- This plate closes the front of a flapping robot's drive bay. It steadies two shoulder shafts and carries the battery tray and a removable head.
- Positions are (x, h) in mm from the middle plane and the crank line.
- Shoulder shafts, 9.96 diameter, M4 thread in the end, 0.3 chamfer round it: (±12, 63). They reach 1.5 past the plate's rear face and load it with about 220 N each, reversing at 5.5 Hz.
- Two spacers with M3 threads butt on the rear face: (±36, -64).
- Tray with M3 threads on the front face: (±14, 5.5) and (±14, -51). With its pack it weighs about 0.4 kg.
- Head: three magnets 6 x 3 at (±54, 4) and (0, -78), two 4 mm pegs at (±54, -4).
- A 10 mm tube with leads passes at (0, 30) and must not touch.
- Rocker bushes, 18 across, turn 0.2 behind the rear face.
- Five a year, dry use.

Two shafts pull on the top of this plate while tray and head hang on the rest, so it is one light frame, milled from 3 mm 7075 and anodised black.

Each shaft end sits in a 10 mm seat, 1.5 mm deep, in the rear face. The seat's lead-in and the shaft's chamfer take 0.3 mm each, so 0.9 mm bears, and the pressure there is 220 / (10 × 0.9) = 24 MPa, which is little for 7075. A 4.5 mm hole passes the M4 screw. A 16 mm wide bar joins both seats.

The outline runs like a belt round the outer fixing points, with a rim 5 mm wide. Two 7 mm cross bars carry the tray's screws, and a 5 mm bar on each side ties the upper ones to the shaft seats. The window between those bars lets the 10 mm tube through.

The magnet holes go right through at 6.1 mm, and a 3 mm magnet fills the plate's thickness. Window corners have a 3.2 mm radius. The seats are milled from the rear face, which stays flat for the turning bushes.

The part in FreeCAD (millimetres):

```python
"""Front plate, laid flat: y is the height h, the rear face lies on z = 0 and the front face looks to +z."""

import math
import FreeCAD as App
import Part
from FreeCAD import Vector

GLUE_PLAY = 0.1
PRINT_PLAY = 0.3
CHAMFER = 0.3
M3_CLEAR = 3.4
M4_CLEAR = 4.5
FLANGE_T = 1
BUSH = (10, 12, 9, 18, FLANGE_T)
THICK = 3
SEAT_DEPTH = 1.5
WINDOW_R = 3.2
FRONT_SPACERS = [(36, -64), (-36, -64)]
HEAD_MAGNETS, HEAD_MAGNET, HEAD_PEGS, HEAD_PEG = [(54, 4), (-54, 4), (0, -78)], (6, 3), [(54, -4), (-54, -4)], (4, 5)
RIB_W = 5
EDGE_W = 5
SEAT_RIM = 3.5
BOLT_RIM = 5.5
FRONT_CORNER = (38, 35)
CORNER_R = 8
PIVOT = (12, 63)
TRAY_SCREWS = [(14, 5.5), (-14, 5.5), (14, -51), (-14, -51)]


def polar(origin, length, angle):
    return Vector(origin[0] + length * math.cos(math.radians(angle)), origin[1] + length * math.sin(math.radians(angle)), 0)


def bearing_to(a, b):
    return math.degrees(math.atan2(b[1] - a[1], b[0] - a[0]))


def both(points):
    return [*points, *[(-x, y) for x, y in reversed(points)]]


def belt_normals(discs):
    """The outward bearing of each straight run of a belt round discs (x, y, radius)."""
    return [bearing_to(a, b) - math.degrees(math.acos((a[2] - b[2]) / math.dist(a[:2], b[:2]))) for a, b in zip(discs, discs[1:] + discs[:1])]


def belt(discs):
    """The outline of a belt round discs (x, y, radius) that are listed anticlockwise."""
    normals = belt_normals(discs)
    edges = []
    for k, disc in enumerate(discs):
        before, after, following = normals[k - 1], normals[k], discs[(k + 1) % len(discs)]
        points = [polar(disc, disc[2], a) for a in (before, before + (after - before) % 360 / 2, after)]
        edges.append(Part.Arc(*points).toShape())
        edges.append(Part.LineSegment(points[2], polar(following, following[2], after)).toShape())
    return Part.Face(Part.Wire(edges))


def belt_core(discs, inset):
    """The area inside a belt, inset by more than the radius of every disc, so that its corners are sharp."""
    normals = belt_normals(discs)
    corners = []
    for k, disc in enumerate(discs):
        half_turn = (normals[k] - normals[k - 1]) % 360 / 2
        corners.append(polar(disc, (disc[2] - inset) / math.cos(math.radians(half_turn)), normals[k - 1] + half_turn))
    return Part.Face(Part.makePolygon(corners + corners[:1]))


def bar(a, b, width):
    """A bar in plan from a to b."""
    angle = bearing_to(a, b)
    corners = [polar(a, width / 2, angle - 90), polar(b, width / 2, angle - 90), polar(b, width / 2, angle + 90), polar(a, width / 2, angle + 90)]
    return Part.Face(Part.makePolygon(corners + corners[:1]))


def disc(at, d):
    """A disc in plan, with the seam of its circle on the side away from the origin."""
    centre = Vector(*at, 0)
    circle = Part.makeCircle(d / 2, centre).rotated(centre, Vector(0, 0, 1), bearing_to((0, 0), at))
    return Part.Face(Part.Wire(circle.Edges))


def lead_in(at, d, width=CHAMFER):
    """The chamfer at the mouth of a hole that runs up from z = 0."""
    return Part.makeCone(d / 2 + width, d / 2, width, Vector(*at, 0))


FRONT_HOLES = [(M3_CLEAR, FRONT_SPACERS + TRAY_SCREWS), (M4_CLEAR, both([PIVOT])), (HEAD_MAGNET[0] + GLUE_PLAY, HEAD_MAGNETS), (HEAD_PEG[0] + PRINT_PLAY, HEAD_PEGS)]


def front_discs():
    left = [(*FRONT_SPACERS[0], BOLT_RIM), (*HEAD_PEGS[0], BOLT_RIM), (*HEAD_MAGNETS[0], BOLT_RIM), (*FRONT_CORNER, CORNER_R), (*PIVOT, CORNER_R)]
    return [(*HEAD_MAGNETS[2], BOLT_RIM), *left, *[(-x, y, r) for x, y, r in left[::-1]]]


def front_cells():
    """The openings between the bars, with the radius of a cutter in their corners."""
    # where the centre of the cutter can go
    reach = belt_core(front_discs(), EDGE_W + WINDOW_R)
    bars = [(PIVOT, TRAY_SCREWS[0], RIB_W), ((-PIVOT[0], PIVOT[1]), TRAY_SCREWS[1], RIB_W), ((-PIVOT[0], PIVOT[1]), PIVOT, 2 * CORNER_R)]
    bars += [((-HEAD_MAGNETS[0][0], h), (HEAD_MAGNETS[0][0], h), RIB_W + 2) for _, h in TRAY_SCREWS[::2]]
    shapes = [bar(a, b, width + 2 * WINDOW_R) for a, b, width in bars]
    shapes += [disc(place, BUSH[0] + 2 * SEAT_RIM + 2 * WINDOW_R) for place in both([PIVOT])]
    shapes += [disc(place, 2 * BOLT_RIM + 2 * WINDOW_R) for place in FRONT_SPACERS + HEAD_MAGNETS + HEAD_PEGS]
    return [face.makeOffset2D(WINDOW_R) for face in reach.cut(shapes).Faces]


plate = belt(front_discs()).extrude(Vector(0, 0, THICK))
plate = plate.cut([cell.extrude(Vector(0, 0, THICK)) for cell in front_cells()])
plate = plate.cut([Part.makeCylinder(d / 2, THICK, Vector(*place, 0)) for d, places in FRONT_HOLES for place in places])
plate = plate.cut([Part.makeCylinder(BUSH[0] / 2, SEAT_DEPTH, Vector(*place, 0)) for place in both([PIVOT])])
plate = plate.cut([lead_in(place, BUSH[0]) for place in both([PIVOT])])

result = plate.removeSplitter()
Part.show(result)
```
